Three places on a door lift need the same corner piece, which ties a 40 mm square tube lying crosswise to whatever stands behind it. The tube, with corners rounded at 4 or 6 mm, sits in the inside corner and is held by two upright M10 bolts on its centreline, 112 mm apart; the upright face behind is joined to a 40 mm square tube's end, to a bent seat reaching 60 mm to one side of the middle, or to a plate 116 x 40 mm. In the hardest of the three places the tube hangs from the bolts with 2,000 N, while each bolt also pulls 4.6 kN horizontally away from the upright face and must not shift much in its hole; 6,000 are needed a year.

One design has to serve three joints, so the worst one sizes it. An angle bent from 4 mm S235 sheet covers the tube's top and rear side, with legs of 42 mm outside.

The hanging load bends the top leg: 2,000 N x 20 mm on 387 mm³ is 103 MPa. The bolts' pull adds 9,200 N over 580 mm², or 16 MPa, and also bends the corner above its weld, which is to be tested.

A length of 145 mm leaves 16.5 mm from each bolt's centre to the end and covers the widest neighbour. The inside radius is 4 mm, one sheet thickness, so the tube beds into the corner.

The holes are only 10.5 mm, because the bolts carry the pull in shear and looseness would let the tube tilt. Bending tolerance would spoil such holes if they were cut in the flat, so the blank is laser cut, bent, and then drilled in a jig that locates on the upright leg. It is powder coated after welding.

The model, in CadQuery:

```python
"""Bracket. An angle over a tube's top and rear side; the origin is its inside corner."""

import cadquery as cq

TUBE = 40
PLATE = 4
M10_CLOSE = 10.5  # ISO 273 fine: the tube's horizontal pull bears on the bolts in shear, and needs no friction
BRACKET_L, BRACKET_LEG, BOLT_Y = 145, 42, 56

END = BRACKET_LEG - PLATE

bracket = (
    cq.Workplane("XZ")
    .polyline([(0, 0), (END, 0), (END, PLATE), (-PLATE, PLATE), (-PLATE, -END), (0, -END)])
    .close()
    .extrude(BRACKET_L / 2, both=True)
)
bracket = bracket.edges(cq.selectors.NearestToPointSelector((0, 0, 0))).fillet(PLATE)
bracket = bracket.edges("<X and >Z").fillet(2 * PLATE)
bracket = (
    bracket.faces(">Z")
    .workplane(origin=(0, 0, 0))
    .pushPoints([(TUBE / 2, -BOLT_Y), (TUBE / 2, BOLT_Y)])
    .hole(M10_CLOSE)
)

result = bracket
```
